This piece lines the lower half of a drone's left wing and stiffens its 0.4 skin. Millimetres: x forward from 2 ahead of the motor bases, y left, z from the skins' parting.

- Skin, leading to trailing edge and greatest depth: y 108, x -6 to -472, 25; y 330, x 14 to -448, 18; y 547, x -146 to -483, 14. This last section is askew: its leading edge is at y 536 and its trailing edge at y 553, and the tip's own foam starts 1.3 outboard of it. Bond 0.55 inside the skin. The upper skin meets it at the leading edge.
- A 1 thick web closes the rear, at x -294 at y 108, swept aft 8.5 degrees.
- Hinge shanks, 3 across, reach 25 forward at y 120, 222, 316, 344, 440 and 536.
- Spar: 14 across, x -180, to y 500.
- Cable way: 24, x -100, to y 227. Shanks, spar and way centre on z 0.
- Keep clear: x over -191, y 280 to 350; x -143 to -47, y 275 to 355; x -99 to -45, y 180 to 315; x -139 to -45, y 119 to 174.
- Lift on the wing: up to 68 N. 200 a year.

A 0.4 skin dents under a thumb, so it needs backing everywhere, yet solid filling would be heavy. I mould rigid bead foam as a lining 5 thick with its own ribs. The ribs stand at the root and near y 177, 420 and 500, the last at the spar's end. A web 5 wide under the spar ties it to the skin.

The leading edge is the hard seam. Here the foam is solid for 10 behind the edge and rises past the parting to the upper skin, so both skins lap on one piece.

At the rear a rail 5 wide backs the web, and a boss 11 wide surrounds each hinge shank. Spar, cable way and shanks lie in grooves open at the parting, so they drop in from above.

The windows for the frames have 0.6 of play at the parting; their draft leaves 0.2 to 0.3 of it at the skin, where the frames lie. All walls have 1 degree of draft, save the upright ends of the spar's and shanks' grooves. These are at most 7 deep, so the piece still leaves a plain two-part mould.

The part in build123d (millimetres):

```python
"""Left lower core."""

import math
from functools import cache
from build123d import *

SKIN = 0.4
EDGE = 0.7  # half the thickness of every trailing edge
BOND = 0.1  # glue line
SKIN_BOND = 0.15  # glue line on a formed skin's free side and rim
BONDED = SKIN + SKIN_BOND
DRAFT = math.tan(math.radians(3))
ROOT_Y, KINK_Y, TIP_Y = 108, 330, 547
TIP_SKEW = 0.05  # the tip's inner edge runs outboard toward the tail
SHOULDER_X = -63
HINGE_ROOT_X, HINGE_SWEEP = -294, 8.5
HINGE_GAP = 2
HINGE_YS, HINGE_D, HINGE_SHANK = (120, 222, 316, 344, 440, 536), 3, 25  # six pinned hinges
WING_ROWS = {
    ROOT_Y: (-6, SHOULDER_X, -472, (31, 37, 35, 26, 16, 5.5), (24, 25, 23, 20, 16, 9)),
    KINK_Y: (14, -55, -448, (20, 24, 19.5, 12, 5.5, 2.4), (16, 18, 17.5, 15, 11, 6)),
    TIP_Y: (-146, -190, -483, (11, 14, 13.5, 11.5, 8, 4.5), (11, 14, 13.5, 11.5, 8, 4.5)),
}
SPAR_X = -180
SPAR_D = 14
SPAR_LENGTH = 1000
WEB_T = 1  # closes the elevon bay
LINER, CORE_Y, CORE_NOSE, CORE_RAIL, SPAR_WEB, HINGE_BOSS = 5, 114, 10, 5, 5, 11
CORE_RIBS = {CORE_Y + 2: 6, 177: 6, 420: 5, SPAR_LENGTH / 2: 8}  # y and thickness
CABLE_WAY_X, CABLE_WAY_D = -100, 24
CORE_DRAFT, CORE_PLAY = math.tan(math.radians(1)), 0.6
FLANGE = 6
SEAM = 0.3
MOTOR_Y = 315
MOUNT_HALF = 33
RIB_WEB = 1.8
SADDLE_BOND, SADDLE_BACK = 0.2, 11  # glue line under the spar, and the rib's end behind it
ESC_AT = (-72, 227)
UNITS_AT = (-92, 146.5)
COOLER = (46, 86)
COOLER_FLANGE = 4
SERVO_BAY = (-137, -53, MOTOR_Y - 34, MOTOR_Y + 34)


def spot(at, z_dir=(0, 0, 1), x_dir=None):
    return Location(Plane(origin=at, x_dir=x_dir, z_dir=z_dir))


def rod(d, z0, z1, x=0, y=0):
    return Solid.make_cylinder(d / 2, abs(z1 - z0), Plane((x, y, min(z0, z1))))


def corners(x0, x1, y0, y1):
    return [(x0, y0), (x1, y0), (x1, y1), (x0, y1)]


def grown(points, by):
    """The polygon with every side moved out by so much."""
    ring = [Vector(p[0], p[1]) for p in points]
    turn = math.copysign(1, sum(a.cross(b).Z for a, b in zip(ring, ring[1:] + ring[:1])))
    normals = [(b - a).normalized().cross(Vector(0, 0, turn)) for a, b in zip(ring, ring[1:] + ring[:1])]
    moved = [p + (m + n) * (by / (1 + m.dot(n))) for p, m, n in zip(ring, normals[-1:] + normals, normals)]
    return [(p.X, p.Y) for p in moved]


def drafted(points, side, height, grow=0, slope=DRAFT):
    """A prism from the parting that narrows (or, with grow, widens) by its draft."""
    far = Wire.make_polygon([(*p, side * height) for p in grown(points, (1 if grow else -1) * slope * height)])
    return Solid.make_loft([Wire.make_polygon(points), far], ruled=True)


def hinge_x(y):
    """Where the wing's rear wall meets the chord plane."""
    return HINGE_ROOT_X - (y - ROOT_Y) * math.tan(math.radians(HINGE_SWEEP))


def station(y, side, lean=0, skew=0):
    """Gives the points of a half section at span y; a station that ends a moulding leans by its draft."""
    return lambda x, h: Vector(x, y + lean * DRAFT * h + skew * (hinge_x(TIP_Y) - x), side * h)


def wing_station(y, side, inset):
    return {ROOT_Y: station(y - inset, side, -1), TIP_Y: station(y, side, 0, TIP_SKEW)}.get(y, station(y, side))


def bay_end(x):
    """The elevon bay's outer end."""
    return (x, station(TIP_Y, 1, 0, TIP_SKEW)(x, 0).Y)


def run(at, x0, x1, heights, slope0, slope1):
    """A smooth run from x0 aft to x1 through evenly spaced heights."""
    n = len(heights) - 1
    step = (x0 - x1) / n
    ways = [at(-step, slope * step) - at(0, 0) for slope in (slope0, slope1)]
    return Edge.make_spline([at(x0 - k * step, h) for k, h in enumerate(heights)], ways, parameters=list(range(n + 1)), scale=False)


def leading(at, x0, h0, x1, h1, slope):
    """The round nose of a section, from the leading edge to a shoulder that rises aft by slope."""
    reach = 0.55 * (x0 - x1)
    return Edge.make_bezier(at(x0, h0), at(x0, (h0 + h1) / 2), at(x1 + reach, h1 - slope * reach), at(x1, h1))


def runs(at, row, side, inset, split_x, sweep=1):
    """The front, middle and rear runs of a half section."""
    front, shoulder, trailing, *both = row
    h = [max(v - inset, -inset / 4) for v in (*both[0 if side > 0 else -1], EDGE)]
    step, last = (shoulder - split_x) / 4, (split_x - trailing - inset) / 2
    rise = 1.7 * (h[1] - h[0]) / step
    fall = ((h[4] - h[3]) / step * last + (h[5] - h[4]) / last * step) / (step + last)
    return [leading(at, front - inset * sweep, -inset / 2, shoulder, h[0], rise), run(at, shoulder, split_x, h[:5], rise, fall),
            run(at, split_x, trailing + inset, h[4:], fall, 0.8 * (h[6] - h[5]) / last)]


def closed(at, side, edges, inset, skirt):
    """Shuts a half section by a drafted rear wall and the parting. A room, or a tool's skirt, reaches past the parting."""
    start, end, below = edges[0] @ 0, edges[-1] @ 1, -(skirt or inset / 2)
    foot = at(end.X - DRAFT * (side * end.Z - below), below)
    lip = [Edge.make_line(at(start.X + DRAFT * skirt, below), start)] if skirt else []
    return Wire([*lip, *edges, Edge.make_line(end, foot), Edge.make_line(foot, (lip + edges)[0] @ 0)])


@cache
def wing_half(side, inset=0, skirt=0):
    """The left wing panel above (side 1) or below (-1) the parting, with its elevon bay still shut; with an inset, the room inside it."""
    sections = []
    for (y, row), sweep in zip(WING_ROWS.items(), (1, 1.1, 1.4)):
        at = wing_station(y, side, inset)
        sections.append(closed(at, side, runs(at, row, side, inset, hinge_x(y), sweep), inset, skirt))
    return Solid.make_loft(sections, ruled=True)


HINGE = Pos(hinge_x(KINK_Y) - HINGE_GAP / 2, KINK_Y, 0) * Rot(0, 0, HINGE_SWEEP)
HINGE_POINTS = [HINGE * Pos(0, (y - KINK_Y) / math.cos(math.radians(HINGE_SWEEP))) for y in HINGE_YS]
FORWARD = spot((0, 0, 0), (1, 0, 0), (0, 1, 0))
SPAR = spot((SPAR_X, 0, 0), (0, 1, 0))


def in_plan(place, points):
    return [tuple((place * Pos(*p)).position)[:2] for p in points]


SERVO_HATCH = corners(*SERVO_BAY)
COOLER_CORNERS = corners(-COOLER[0] / 2, COOLER[0] / 2, -COOLER[1] / 2, COOLER[1] / 2)
COOLER_PLANS = {"controller": in_plan(Pos(*ESC_AT), COOLER_CORNERS), "unit": in_plan(Pos(*UNITS_AT) * Rot(0, 0, 90), COOLER_CORNERS)}


def wing_nose(depth):
    """In plan, all that lies ahead of a line so far behind the leading edge."""
    edge = [(WING_ROWS[y][0], y) for y in (ROOT_Y, KINK_Y)] + [bay_end(WING_ROWS[TIP_Y][0])]
    return grown([*edge, (edge[-1][0], 570), (60, 570), (60, ROOT_Y)], depth)


def core_windows(side):
    """Openings in a wing core for the frames and for the motor rib, in whose open saddle the spar lies. The upper core runs on over the spar, and shuts the saddle."""
    edge = MOUNT_HALF + SEAM + RIB_WEB
    windows = [corners(SPAR_X + SPAR_D / 2 if side > 0 else SPAR_X - SADDLE_BACK, 40, MOTOR_Y - edge, MOTOR_Y + edge)]
    if side < 0:
        beside = corners(ESC_AT[0] - COOLER[0] / 2, ESC_AT[0] + COOLER[0] / 2, ESC_AT[1] - COOLER[1] / 2, MOTOR_Y)  # the controller's frame adjoins the rib
        windows += [grown(SERVO_HATCH, FLANGE), grown(beside, COOLER_FLANGE), grown(COOLER_PLANS["unit"], COOLER_FLANGE)]
    return [grown(points, CORE_PLAY) for points in windows]


@cache
def wing_core_form(side):
    """The outer form of a wing core, what is hollowed out of it from the parting, and the nose that rises past the parting."""
    moulded = lambda points, grow=0, way=side: drafted(points, way, 40, grow, CORE_DRAFT)
    rear = lambda x, y: (hinge_x(y) + WEB_T + BOND + x, y)
    end = [(x, y - BOND) for x, y in map(bay_end, (BAY_CORNER_X + WEB_T + BOND, 30))]
    plan = [rear(0, CORE_Y), *end, (30, CORE_Y)]
    form = moulded(plan) & wing_half(side, BONDED)
    walls = [wing_nose(CORE_NOSE), corners(SPAR_X - SPAR_WEB / 2, SPAR_X + SPAR_WEB / 2, CORE_Y, SPAR_LENGTH / 2),
             *(corners(-400, 40, y - t / 2, y + t / 2) for y, t in CORE_RIBS.items()),
             *(in_plan(place, corners(0, HINGE_SHANK + 4, -HINGE_BOSS / 2, HINGE_BOSS / 2)) for place in HINGE_POINTS)]
    room = moulded([rear(CORE_RAIL, CORE_Y + 2), rear(CORE_RAIL, 560), (30, 560), (30, CORE_Y + 2)]) & wing_half(side, BONDED + LINER)
    for points in walls[side > 0:]:
        room -= moulded(points, grow=1)
    grooves = [SPAR * rod(SPAR_D + 2 * BOND, 0, SPAR_LENGTH / 2 + SEAM), spot((CABLE_WAY_X, 0, 0), (0, 1, 0)) * rod(CABLE_WAY_D, ROOT_Y, ESC_AT[1]),
               *(place * FORWARD * rod(HINGE_D + 2 * BOND, 0, HINGE_SHANK + 1) for place in HINGE_POINTS)]
    hollows = [*room.solids(), *grooves, *map(moulded, core_windows(side))]
    if side > 0:  # over the saddle the spar has the saddle's glue line
        return form - moulded(wing_nose(CORE_NOSE + 2 * BOND), grow=1), [*hollows, SPAR * rod(SPAR_D + 2 * SADDLE_BOND, MOTOR_Y - MOUNT_HALF, MOTOR_Y + MOUNT_HALF)], []
    tongue = moulded(plan, way=1) & moulded(wing_nose(CORE_NOSE), way=1) & wing_half(1, BONDED)
    return form, hollows, tongue.cut(moulded(core_windows(side)[0], 1, 1)).solids()


@cache
def wing_core(side):
    form, hollows, tongue = wing_core_form(side)
    with BuildPart() as part:
        add(form)
        for hollow in hollows:
            add(hollow, mode=Mode.SUBTRACT)
        for strip in tongue:
            add(strip)
    return part.part


BAY_CORNER_X = hinge_x(TIP_Y)

result = wing_core(-1)
```
